The vacuum end of a ceramic insulator tube must be closed round the live pin that passes through it. Air stands inside the tube and high vacuum outside. Take the ceramic's end face as datum.

The alumina is 6.2 mm across with a 2.7 mm bore. A rib 3.1 mm back from the end carries a 0.5 mm wire ring of braze, which must fit between rib and cap. The Kovar pin is 2.4 mm across. Its 3.2 mm collar seats on your part's outer face, 1.4 mm in front of the datum. The pin is fitted after the furnace, and its joint must be leak-tight too.

The pin is pushed toward the ceramic with 50 N and away from it with 15 N. A grounded bore of 11.1 mm surrounds everything; keep 1.5 mm away from it. Temperatures run from −100 to 300 °C. Quantity: 1,000 a year, without press tools.

Kovar suits both neighbours: it expands nearly as little as alumina, and it is the pin's own alloy. The cap is turned from bar, with the ceramic's seat and the pin's hole cut in one chucking, then nickel-plated. In deep cold some melts of Kovar turn partly to martensite, which swells, expands more and can open the seal. The usual check for this stops at −78.5 °C, so order bar from a melt whose annealed sample shows no martensite after four hours at −100 °C.

Only the skirt is brazed. It is 0.35 mm thick and laps the ceramic by 2.5 mm, so on cooling it grips from outside without much force. It stops 0.6 mm short of the rib, which leaves room for the wire ring.

A ledge inside, between 5.4 and 6.3 mm, sets the cap's depth on the ceramic. In front of it, the 0.5 mm floor stands 0.9 mm clear. It can flex, and the pin's weld is kept away from the ceramic.

The hole is 2.45 mm, so the pin slides through and its collar seats all round for a laser weld. A 50 N push bends the floor at the collar's edge with 50 / (π × 3.2) × 0.55 × 6 / 0.5², or about 66 MPa. At 7 mm outside, the cap stays 2.05 mm from the grounded bore.

The model, in build123d:

```python
"""Pin cap. A thin cup: only its skirt is brazed, and its floor stands clear of the ceramic.

z runs from the cap's outer face toward the ceramic, whose end face, the datum, lies at z = 1.4.
"""

from build123d import *

CORNER_R = 0.3
FIT_PLAY = 0.05  # where metal slips into metal, to be welded or brazed
BRAZE_PLAY = 0.1
BRAZE_LAP = 2.5
CERAMIC_D = 6.2
CAP_D = 7
BOSS_D = 6.2
BOSS_H = 0.9
CAP_FLOOR, CAP_ROOM_D = 0.5, 5.4
SEAT_D = CERAMIC_D + BRAZE_PLAY
CAP_LEDGE = BOSS_H + CAP_FLOOR
CAP_L = CAP_LEDGE + BRAZE_LAP
PIN_D = 2.4
CAP_HOLE = PIN_D + FIT_PLAY


def half_section(*points):
    """Outline of a round piece, from (diameter, z) points."""
    return Polygon(*[(d / 2, z) for d, z in points], align=None)


def corners(sketch, *points):
    """Corners of a half section at (diameter, z) points."""
    return [sketch.vertices().sort_by_distance((d / 2, z, 0))[0] for d, z in points]


with BuildPart() as cap:
    with BuildSketch(Plane.XZ) as section:
        half_section((CAP_HOLE, 0), (BOSS_D, 0), (BOSS_D, BOSS_H), (CAP_D, BOSS_H), (CAP_D, CAP_L), (SEAT_D, CAP_L),
                     (SEAT_D, CAP_LEDGE), (CAP_ROOM_D, CAP_LEDGE), (CAP_ROOM_D, CAP_FLOOR), (CAP_HOLE, CAP_FLOOR))
        fillet(corners(section, (BOSS_D, 0), (CAP_D, BOSS_H)), CORNER_R)
    revolve(axis=Axis.Z)

result = cap.part
```
